Solder wire, 0.8 mm thick, leaves a guide tube and enters a thin needle aimed at a soldering tip. This part connects the two.

- Tube: 4 mm, with a plain pilot 3.1 mm across at its end. An M4 x 0.7 thread begins 3.5 mm from the end and is 5.5 mm long. The tube's end face must seat solidly.
- Inside the tube is a PTFE liner, 1 mm bore, with a flange 2.4 mm across and 0.3 mm thick beyond the tube's end. The flange must not be crushed.
- Needle: stainless, 1.5 mm outside, with an inlet countersunk to 1.4 mm. It is fixed permanently.
- The wire must meet no ledge on its way down.
- The lower end works beside a hot tip and must hide little of the joint.
- Changed with a small spanner. 800 a year.

The wire's path comes first: every opening must be wider than the one before. Liner 1.0, throat 1.2 and needle mouth 1.4 mm do that.

From the top, an M4 thread leads to a floor 7.7 mm down, where the tube's pilot seats metal on metal. A recess 2.5 mm across and 0.4 mm deep in that floor holds the liner's flange, to keep the tightening load off it. A recess only as deep as the flange is thick, 0.3 mm, would let a flange slightly over size be squeezed before the tube seats. The further 0.1 mm leaves room for a flange up to 0.4 mm thick.

From below, a 1.6 mm hole, 6.5 mm deep, takes the needle with 0.05 mm all round for silver braze, which stands the heat better than soft solder. The throat between the two is 1.4 mm long.

The part is turned from 6 mm 303 stainless, 16 mm long. Six milled flats, 5.5 mm across, take the spanner. The lower 4.5 mm tapers to 2.2 mm to keep the joint in view.

The model, in CadQuery:

```python
"""Needle holder."""

import cadquery as cq

BREAK = 0.3  # edge break
PITCH = {2: 0.4, 2.5: 0.45, 3: 0.5, 4: 0.7}
MOUTH = 1.25  # countersink of a tapped hole, in diameters
HOLDER_D, HOLDER_L, HOLDER_FLATS, HOLDER_RIM, HOLDER_CONE, HOLDER_END = 6, 16, 5.5, 2.3, 4.5, 2.2
HOLDER_DEPTH, HOLDER_THREAD = 7.7, 6
NEEDLE_D = 1.5
NEEDLE_IN = 6.5
BRAZE_GAP = 0.05
THROAT = 1.2
LINER_FLANGE = 0.3
FLANGE_PLAY = 0.1  # for a flange slightly over size
FLANGE_RECESS = 2.5


def turned(profile):
    """Revolves (radius, height) corners about z."""
    return cq.Workplane("XZ").polyline(profile).close().revolve(360, (0, 0, 0), (0, 1, 0))


def flats(across, low, high, count=2):
    return (
        cq.Workplane("XY", origin=(0, 0, low))
        .polarArray(across / 2, 0, 360, count)
        .box(across, 2 * across, high - low, centered=(False, True, False))
    )


def bore(d, depth):
    return cq.Workplane("XY", origin=(0, 0, HOLDER_L)).circle(d / 2).extrude(-depth)


def countersink(d):
    return turned([(0, HOLDER_L), (d / 2, HOLDER_L), (0, HOLDER_L - d / 2)])


r = HOLDER_D / 2
result = (
    turned([(0, 0), (HOLDER_END / 2, 0), (r, HOLDER_CONE), (r, HOLDER_L - BREAK), (r - BREAK, HOLDER_L), (0, HOLDER_L)])
    .cut(flats(HOLDER_FLATS, 0, HOLDER_L - HOLDER_RIM, 6))
    .cut(bore(THROAT, HOLDER_L))
    .cut(bore(4 - PITCH[4], HOLDER_DEPTH))
    .cut(bore(FLANGE_RECESS, HOLDER_DEPTH + LINER_FLANGE + FLANGE_PLAY))  # the liner's flange lies here, and takes none of the thread's load
    .cut(bore(4, HOLDER_THREAD))
    .cut(countersink(MOUTH * 4))
    .cut(cq.Workplane("XY").circle(NEEDLE_D / 2 + BRAZE_GAP).extrude(NEEDLE_IN))
)
```
